Design the housing for the indicator spring of a fuse link. It hangs in an end plate, open to the outside, with quartz sand around it. It also carries the small indicator current from spring to plate.

- Plate: 2 mm thick, hole 5.8 mm, countersunk to 6.6 mm outside. The housing must stay put and let no sand past.
- Spring: 4.8 mm outside diameter; its lower end sits 7.3 mm below the plate's outer face and pushes down with 3.4 N.
- A retainer hangs in the spring's bore, with a 5 mm flange on top of the spring, and rises 6 mm.
- A 0.2 mm wire leaves downward on the axis and has to be threaded blind from above. Grains of 0.2 mm mustn't enter.
- A flag with a 6 mm boss comes to rest on the mouth, 0.2 mm above the plate.
- Below the plate, stay within 3.7 mm of the axis.
- 300,000 a year.

A deep, thin, conducting shell with a flange is a natural deep drawing, and brass C260 draws well. The wall is 0.2 mm, with wide bend radii; only the bead is drawn thinner, down to 0.11 mm at its shoulders.

In place it measures 5.8 mm outside and 5.4 mm inside, which leaves 0.3 mm around the spring and 0.2 mm around the retainer. The 7.2 mm flange covers the countersink, and the 6 mm boss can't enter the bore. It settles 0.08 mm into the rounded mouth, so it rests 0.12 mm above the plate, not 0.2 mm; that only adds 0.08 mm to the 6 mm rise.

The floor slopes at 18° to a 0.3 mm hole, so a wire pushed in from above finds its own way out. Beside the 0.2 mm wire at most 0.1 mm stays open, too little for a grain.

It is drawn 0.1 mm smaller than the hole, dropped in, then swelled to fill it and beaded out to 6.2 mm behind the plate. That locks it, closes the joint to sand and makes the electrical contact.

CAD program (FreeCAD, mm):

```python
"""Cup, mouth up; z = 0 is the top of its flange, 0.2 mm above the plate's outer face."""

import math

import FreeCAD as App
import Part
from FreeCAD import Vector

PLATE_T = 2
PORT_D = 5.8
SWELL = 0.2  # the cup is swelled to fill its hole and beaded out this far behind the plate
WIRE_HOLE, FUNNEL = 0.3, 18  # less room beside the wire than a grain of sand; slope of the floor that leads it in
CUP_T, CUP_FLANGE = 0.2, 7.2
CUP_H = 7.6
SLOPE = math.tan(math.radians(FUNNEL))
d = PORT_D
h = CUP_H
t = CUP_T
flange = CUP_FLANGE

wall, floor, bead = (d - t) / 2, t / 2 - h, t / 2 + SWELL
radius = 2.5 * t  # bends, at mid-thickness

# centres of the bends at the floor and under the flange
lower = Vector(wall - radius, 0, floor + radius * math.tan(math.radians(45 - FUNNEL / 2)))
upper = Vector(wall + radius, 0, -t / 2 - radius)


def polar(centre, r, angle):
    """Point in the XZ plane at an angle in degrees around a centre."""
    a = math.radians(angle)
    return centre + Vector(r * math.cos(a), 0, r * math.sin(a))


def arc(centre, r, a1, a2):
    """Arc in the XZ plane between two angles."""
    return Part.Arc(polar(centre, r, a1), polar(centre, r, (a1 + a2) / 2), polar(centre, r, a2)).toShape()


def skin(offset):
    """Edges of one side of the sheet, in order from the wire hole to the rim of the flange, and its two ends."""
    bead_centre = Vector(wall - t / 2 + offset, 0, -t - PLATE_T - bead)
    bead_angle = math.degrees(math.acos(t / 2 / bead))
    bend = polar(lower, radius + offset, FUNNEL - 90)
    hole = Vector(WIRE_HOLE / 2, 0, bend.z - SLOPE * (bend.x - WIRE_HOLE / 2))
    rim = Vector(flange / 2, 0, -t / 2 - offset)
    edges = [
        Part.makeLine(hole, bend),
        arc(lower, radius + offset, FUNNEL - 90, 0),
        Part.makeLine(polar(lower, radius + offset, 0), polar(bead_centre, bead, -bead_angle)),
        arc(bead_centre, bead, -bead_angle, bead_angle),
        Part.makeLine(polar(bead_centre, bead, bead_angle), polar(upper, radius - offset, 180)),
        arc(upper, radius - offset, 180, 90),
        Part.makeLine(polar(upper, radius - offset, 90), rim),
    ]
    return edges, hole, rim


outside, hole_out, rim_out = skin(t / 2)
inside, hole_in, rim_in = skin(-t / 2)
edges = outside + [Part.makeLine(rim_out, rim_in)] + inside[::-1] + [Part.makeLine(hole_in, hole_out)]
profile = Part.Face(Part.Wire(edges))
cup = profile.revolve(Vector(0, 0, 0), Vector(0, 0, 1), 360)

result = cup
Part.show(result)
```
